Three of these carry the motor of a small centrifuge and keep its shake out of the case: 60,000 a year.

Datum: underside of the motor's bracket, on the mount's axis. The bracket is 1.2 mm thick with a 10.2 mm hole. A fixed post comes down through the hole, 6.2 mm across there and 6.0 mm at its end, z = -10. A 9 mm washer is screwed against that end and supports the mount. Fixed ribs above begin at z = 3.3; they are there to stop the motor when a user pulls the rotor off.

The three share 0.25 kg. Running speed is 6,000 rpm, and the motor must bounce vertically at less than 4,000 rpm. Sideways it may move about 1 mm before something firm stops it. Room temperature is 4 to 40 °C.

Softness decides this part. I use silicone of 45 Shore A, which keeps its softness over the temperature range, and press it in a mould.

The spring is a thin column, 7 mm long with a 1 mm wall and about 27 mm² of section. With a modulus near 2 MPa, three give 3 × 2 × 27 / 7 = 23 N/mm. Under 0.25 kg that is about 2,900 rpm.

The column widens upward from the washer's 9 mm to the bracket's 10.2 mm hole. Inside, it clears the post by 1 mm at the bracket, so the post stops the sway. A 1.5 mm foot fits the post closely and stands on the washer.

The bracket snaps into a groove between two lips, each 1.3 mm proud. The upper lip is bevelled to enter the hole and ends 0.6 mm below the ribs.

CAD program (CadQuery, mm):

```python
"""Isolator. A thin column of 45 Shore A; the motor plate sits in its groove at z = 0, and the post inside limits the sway"""

import cadquery as cq

PLATE_T = 1.2
MOUNT_POST_D = 6
ISOLATOR_HOLE = 10.2
ISOLATOR_L = 10
ISOLATOR_WALL = 1
ISOLATOR_LIP = 1.5
WASHER_D = 9

post, groove, foot = MOUNT_POST_D / 2, ISOLATOR_HOLE / 2, ISOLATOR_LIP - ISOLATOR_L
bore, lip, top = groove - ISOLATOR_WALL, groove + 1.3, PLATE_T + ISOLATOR_LIP

isolator = (
    cq.Workplane("XZ")
    .polyline([
        (post, -ISOLATOR_L), (WASHER_D / 2, -ISOLATOR_L), (WASHER_D / 2, foot), (groove, -ISOLATOR_LIP), (lip, -ISOLATOR_LIP), (lip, 0),
        (groove, 0), (groove, PLATE_T), (lip, PLATE_T), (lip - 0.8, top), (bore, top), (bore, -ISOLATOR_LIP),
        (WASHER_D / 2 - ISOLATOR_WALL, foot), (post, foot),
    ])
    .close()
    .revolve(360, (0, 0, 0), (0, 1, 0))
)

result = isolator
```
